A drone has two booms, each a metal tube that needs a smooth cover. This is the middle length, under the wing. One shape should serve both sides. Distances run aft from its front end; heights are from the tube's axis.

- 360 mm long. Outside 37 mm wide, and at most 16.5 mm below the axis.
- A 22 mm tube runs inside to 38.5 mm, and a 30 mm one from there on.
- The wing's flat seat is 21 mm up, and runs from 37 to 282.
- Metal feet from the wing stand on the tube at 90 and 250. They are 10 mm long and reach 5.5 mm to one side and 8 to the other, mirrored on the other boom.
- Motor leads drop into the tube through a slot 11 mm wide, from 164 to 210. A liner 10.7 mm wide is bonded into that slot and the cover's, and keeps the leads off the edges.
- The front neighbour has two pegs, 3.9 mm in diameter, 14.3 either side and 3.5 down. The rear one has two keys, 1.7 mm thick and 6 high, beside the tube and 0.3 mm off it. Pegs and keys reach 5 mm into this length.
- It carries air load only.
- 48 a year.

The tube takes the load, so the cover can be thin: 1.2 mm of sintered PA12, painted. At 48 a year a mould wouldn't pay.

The bores are 0.15 mm a side larger than the tubes and centre the shell. Epoxy is pressed in through 2.5 mm ports from below, after the shell has been slid on. The pegs and keys only stop neighbours from turning, so the pegs enter slots 4.9 mm long across the boom and can't fight the tube over the position.

The top is a flat deck 0.3 mm under the wing's seat. The boom bolts therefore pull the metal feet onto the tube and never squeeze plastic. The openings for the feet are 17 mm wide and symmetric, though each foot is offset. That lets the same shell fit left and right. A slot in line with the tube's lets the leads down.

The model, in build123d:

```python
"""Centre boom shell.

x runs to port from the tube's axis, y aft and z up. The front end is at y 440, and the tube's axis at z 277.
"""

import math
from bisect import bisect
from build123d import *

GLUE = 0.15
BOOM = [(71, 3, 277, 282, 279.5, 2, 2), (75, 13, 271, 288, 279, 2, 2), (87, 25, 263.5, 293.5, 278.5, 2.2, 2.2), (117, 34, 259, 296, 278, 2.5, 2.5),
        (150, 31, 259.5, 295, 277, 2.4, 2.4), (190, 24, 262, 292, 276.5, 2.3, 2.3), (240, 19, 263.5, 290, 276.5, 2.3, 2.3), (300, 18.5, 263.5, 289.5, 276.5, 2.3, 2.3),
        (445, 18.5, 263, 289.5, 276.5, 2.3, 2.3), (462, 18.5, 262, 292, 276.5, 2.4, 2.3), (486, 18.5, 260.5, 301, 276.5, 3, 2.3), (580, 18.5, 260.5, 302, 276.5, 3.6, 2.3),
        (720, 18.5, 260.5, 301, 276.5, 3.2, 2.3), (760, 18.5, 260.5, 294.5, 277, 2.4, 2.3), (800, 18.5, 260.5, 293.5, 277, 2.3, 2.3), (900, 19, 260.5, 293.5, 277, 2.3, 2.3),
        (965, 25, 260.5, 293.5, 277, 2.3, 2.3), (1010, 32, 259.5, 295.5, 277, 2.4, 2.4), (1041, 34, 259, 296, 277.5, 2.5, 2.5), (1075, 30.5, 259.5, 295, 277, 2.4, 2.4),
        (1115, 21, 261, 293.5, 277, 2.2, 2.2), (1150, 15.6, 261.4, 292.6, 277, 2, 2)]
BOOM_Z = 277
BOOM_WALL = 1.2
BOOM_JOINTS = (71, 440, 800, 1150)
PYLON_Z = 298


def between(rows, at):
    """The row at `at`, on curves that pass through the given rows and never overshoot them."""
    k = min(max(bisect([r[0] for r in rows], at) - 1, 0), len(rows) - 2)
    step = rows[k + 1][0] - rows[k][0]
    t = (at - rows[k][0]) / step

    def slope(j, i):
        sides = [((rows[n + 1][i] - rows[n][i]) / (rows[n + 1][0] - rows[n][0]), rows[n + 1][0] - rows[n][0]) for n in (j - 1, j) if 0 <= n < len(rows) - 1]
        (p, a), (q, b) = sides[0], sides[-1]
        return 3 * (a + b) / ((a + 2 * b) / p + (2 * a + b) / q) if p * q > 0 else 0

    return [(1 + 2 * t) * (1 - t) ** 2 * rows[k][i] + t * t * (3 - 2 * t) * rows[k + 1][i] + step * t * (1 - t) * ((1 - t) * slope(k, i) - t * slope(k + 1, i))
            for i in range(1, len(rows[0]))]


def stations(start, end, count, crowd=1.0):
    """Places from start to end; crowd over 1 sets them closer near the start."""
    return [start + (end - start) * (k / (count - 1)) ** crowd for k in range(count)]


def oval(rows, y, wall=0.0):
    """The row of the boom at y, `wall` under its skin."""
    here, ahead, behind = between(rows, y), between(rows, y - 0.5), between(rows, y + 0.5)
    return [v + way * wall * math.hypot(1, b - a) for v, a, b, way in zip(here, ahead, behind, (-1, 1, -1, 0, 0, 0))]


def oval_points(row, count=28):
    """(x, z) round a section, from low on the port side."""
    half, belly, back, mid, above, below = row
    points = []
    for k in range(count):
        c, s = math.cos(turn := (k - 3) * math.tau / count), math.sin(turn)
        power, high = (above, back - mid) if s > 0 else (below, mid - belly)
        r = (abs(c) ** power + abs(s) ** power) ** (-1 / power)
        points.append((half * r * c, mid + high * r * s))
    return points


def oval_wire(row, y):
    points = [Vector(x, y, z) for x, z in oval_points(row)]
    return Wire([Edge.make_spline(points, periodic=True, parameters=list(range(len(points) + 1)))])


def hull(rows, places, wall=0.0):
    """A smooth body along y through the boom's rows."""
    return Solid.make_loft([oval_wire(oval(rows, y, wall), y) for y in places])


def box(x0, x1, y0, y1, z0, z1):
    return Solid.make_box(abs(x1 - x0), abs(y1 - y0), abs(z1 - z0), Plane((min(x0, x1), min(y0, y1), min(z0, z1))))


def rod(start, end, d):
    way = Vector(end) - Vector(start)
    return Solid.make_cylinder(d / 2, way.length, Plane(start, z_dir=way))


def post(x, y, z0, z1, d):
    return rod((x, y, z0), (x, y, z1), d)


RIB_WEB = (5.5, 8)
RIB_POST = (11, 10)
BOOM_BOLTS = [(530, 331, 50), (690, 316, 35)]
LEAD_SLOT = (604, 650, 11)
BOOM_TUBE = (30, 1.2)
BOOM_TUBE_Y = (480, 1000)
FRONT_TUBE = (22, 1)
FRONT_TUBE_Y = (160, 520)
TAIL_TUBE_Y = (1082, 1232)
REDUCER_FLANGE = 1.5
DECK_GAP, FOOT_PLAY = 0.3, 0.5  # between the centre shell and the wing's seat, and round the rib's feet
PEG_AT, PEG, SHELL_KEY = (14.3, 273.5), (3.9, 5), (1.7, 6)  # x, z; size and length of the pegs that line up the front shell; thickness and height of the rear shell's keys
PEG_SLOT = 4.9  # the tube centres both shells and the pegs only clock them, so they enter slots of this length across the boom


def along_y(x, y0, y1, z, d):
    return rod((x, y0, z), (x, y1, z), d)


def slot(x, y0, y1, width, z0, z1):
    """An upright slot along y, with round ends."""
    return box(x - width / 2, x + width / 2, y0 + width / 2, y1 - width / 2, z0, z1).fuse(*[post(x, y, z0, z1, width) for y in (y0 + width / 2, y1 - width / 2)])


def boom_collars(*places):
    """Collars on the tube, and the ports through which their epoxy is pressed in from below."""
    return [box(-35, 35, y - 4, y + 4, 250, 310) for y in places], [post(0, y, 250, BOOM_Z, 2.5) for y in places]


def boom_shell(outer, room, keep, cuts, pegs=()):
    """A length of a boom, bored for both tubes; its pegs or keys line it up with the next."""
    with BuildPart() as part:
        add(hull(BOOM, outer))
        add(hull(BOOM, room, BOOM_WALL).cut(*keep), mode=Mode.SUBTRACT)
        add([along_y(0, *FRONT_TUBE_Y, BOOM_Z, FRONT_TUBE[0] + 2 * GLUE), along_y(0, BOOM_TUBE_Y[0] - REDUCER_FLANGE - 1, TAIL_TUBE_Y[0] + 0.5, BOOM_Z, BOOM_TUBE[0] + 2 * GLUE), *cuts], mode=Mode.SUBTRACT)
        if pegs:
            add(pegs)
    return part.part


def peg_slots(y0, y1):
    """Where the front joint's pegs enter the centre shell."""
    with BuildSketch(Plane.XZ.offset(-y0)) as slots:
        with Locations(PEG_AT, (-PEG_AT[0], PEG_AT[1])):
            SlotOverall(PEG_SLOT, PEG[0] + 2 * GLUE)
    return [Solid.extrude(face, (0, y1 - y0, 0)) for face in slots.sketch.faces()]


def shell_keys(y0, y1, play=0.0):
    """The rear joint's keys beside the tube, or with `play` their ways."""
    inner, (thick, high) = BOOM_TUBE[0] / 2 + 2 * GLUE, SHELL_KEY
    return [box(side * (inner - 8 * play), side * (inner + thick + play), y0, y1, BOOM_Z - high / 2 - play, BOOM_Z + high / 2 + play) for side in (1, -1)]


(y0, y1), bolts, deck = BOOM_JOINTS[1:3], [y for y, _, _ in BOOM_BOLTS], PYLON_Z - DECK_GAP
half, long = RIB_WEB[1] + FOOT_PLAY, RIB_POST[1] / 2 + FOOT_PLAY
collars, ports = boom_collars(bolts[0] + long + 3, bolts[1] - long - 3)
keep = [box(-30, 30, y0, y1, deck - 1.5, 310), *collars]
cuts = [box(-30, 30, y0, y1, deck, 310), slot(0, *LEAD_SLOT, BOOM_Z, 310), *[box(-half, half, y - long, y + long, BOOM_Z, 310) for y in bolts],
        *peg_slots(y0 - 1, y0 + 12), *shell_keys(y1 - PEG[1] - 1, y1 + 1, GLUE), *ports, *boom_collars(y0 + 4, y1 - 4)[1]]

result = boom_shell(stations(y0, y1, 46), stations(y0, y1, 46)[1:-1], keep, cuts)
```
